Carrier between a survey sensor and its vibration dampers in a drone's payload bay.
- Datum: the sensor's lens axis; x across, y along the aircraft, mm.
- The sensor looks down through the part. Its lens barrel is 56 across, and its face has M3 threads at x ±26, y ±40.
- Four rubber damper balls stand below at x ±41, y ±39. Each has a neck 5 across with a groove 1.5 wide, which snaps into a hole.
- Sensor mass up to 0.75 kg; at 3 g that is 22 N through the four dampers.
- The sensor moves a few millimetres on its dampers and must touch nothing.
- Space: x ±50, y −58 to 80.
- Quantity: 1,000 a year. Dry, up to 40 °C.

Everything here is a hole pattern in one plane, and the dampers' groove sets the thickness at 1.5 mm. So the part is a plate laser-cut from phenolic laminate of that thickness, with no bending and no tool.

The outline is 94 × 92 mm with 6 mm corners. It leaves 3.5 mm outside the damper holes at the sides and 4.5 mm at front and rear, enough for an average of 5.5 N at each, and stays 3 mm inside the space at each side.

The opening for the lens is 64 mm, 4 mm clear all round. Barrel and plate move together, so this clearance serves only for fitting. The sensor's holes are 3.4 mm for M3 screws from below. Each lies 15 mm from its damper, so the load crosses only a short piece of plate and bends it little.

CAD program (CadQuery, mm):

```python
"""Camera plate. y counts from the aircraft's nose, so the lens axis lies at y = CAMERA_Y; the underside is z = 0."""

import cadquery as cq

PLATE = 1.5
CAMERA_Y = 335
LENS_D = 56
DAMPERS = [(x, CAMERA_Y + y) for x in (-41, 41) for y in (-39, 39)]
CAMERA_HOLES = [(x, CAMERA_Y + y) for x in (-26, 26) for y in (-40, 40)]


def holes(places, d):
    return cq.Workplane("XY").pushPoints(places).circle(d / 2).extrude(PLATE)


result = (
    cq.Workplane("XY")
    .center(0, CAMERA_Y)
    .rect(94, 92)
    .extrude(PLATE)
    .edges("|Z")
    .fillet(6)
    .cut(holes([(0, CAMERA_Y)], LENS_D + 8))
    .cut(holes(DAMPERS, 5))
    .cut(holes(CAMERA_HOLES, 3.4))
)
```
